This piston runs in the honed 40 mm steel bore of a lift cylinder and must hold a raised load. The 22 mm rod ends in a shoulder with an M16 x 1.5 stud 22 mm long, whose first 3 mm are a plain neck 13.6 mm across. The stops at the two ends are 174 mm apart, and the piston must travel at least 147 between them. Each end has a 6 mm oil port in the bore's wall, centred 6 mm in front of the rear stop and 4 mm behind the front one, which may not be shut off. Oil at up to 18 MPa on the rod side pulls 15.8 kN through the joint. The seal is a single 40 x 34 x 4 ring. Output is 120 a year.

The travel allows 27 mm of length, and I use 24, which gives 150. Ductile iron from continuous-cast bar slides well on honed steel, so the piston guides itself without separate rings: two 5 mm lands, 39.9 mm across, one on each side of the seal's groove.

At full stroke a plain cylinder would cover the ports. I turn both ends down to 34 mm for 5 mm, so oil always reaches a port past the edge of the land.

The M16 x 1.5 thread goes right through, with 19 mm engaged. Taking half of that as metal, the pull shears it with 15,800 / (π x 16 x 9.5) = 33 MPa. Oil could creep along the thread from one side to the other, so a recess 3 mm deep at the rod's shoulder takes a 13 x 2 O-ring, which lies on the neck. Two 4 mm holes in the rear face fit a face spanner for tightening. Nothing in the piston's shape stops it from unscrewing, which would drop the load, so I lock the thread: it is cleaned and dried, takes a medium thread locker, is tightened against the rod's shoulder and cures for a day before oil comes in.

CAD program (CadQuery, mm):

```python
"""Piston."""

from math import radians, tan
import cadquery as cq

M16F = (16, 1.5)
BORE = 40
PISTON_L = 24


def drill(d, depth):
    """Blind holes that end in the drill's point."""
    point = d / 2 / tan(radians(59))
    return (
        cq.Workplane("XZ")
        .polyline([(0, 0), (d / 2, 0), (d / 2, depth), (0, depth + point)])
        .close()
        .revolve(360, (0, 0, 0), (0, 1, 0))
    )


def groove(lip, size):
    z0, z1, floor = size
    return [(lip, z0), (floor, z0), (floor, z1), (lip, z1)]


PISTON_SEAL, PISTON_O_RING = (-14, -10, 17), (3, 8.4)  # the ring's recess: depth and radius
PISTON_PIN, PISTON_PIN_R = (4, 6), 12.5

land, thread, (deep, recess) = BORE / 2 - 0.05, M16F[0] / 2, PISTON_O_RING

# a medium thread locker keeps it on the rod
part = (
    cq.Workplane("XZ")
    .polyline([
        (thread, -PISTON_L),
        (17 - 0.5, -PISTON_L), (17, 0.5 - PISTON_L),
        (17, 5 - PISTON_L),
        (land - 0.5, 5 - PISTON_L), (land, 5.5 - PISTON_L),
        *groove(land, PISTON_SEAL),
        (land, -5 - 0.5), (land - 0.5, -5),
        (17, -5),
        (17, -0.5), (17 - 0.5, 0),
        (recess + 0.3, 0), (recess, -0.3),
        (recess, -deep),
        (thread, -deep),
    ])
    .close()
    .revolve(360, (0, 0, 0), (0, 1, 0))
)

# for a face spanner; the rod is held by its eye
for x in (PISTON_PIN_R, -PISTON_PIN_R):
    part = part.cut(drill(*PISTON_PIN).translate((x, 0, -PISTON_L)))

result = part
```
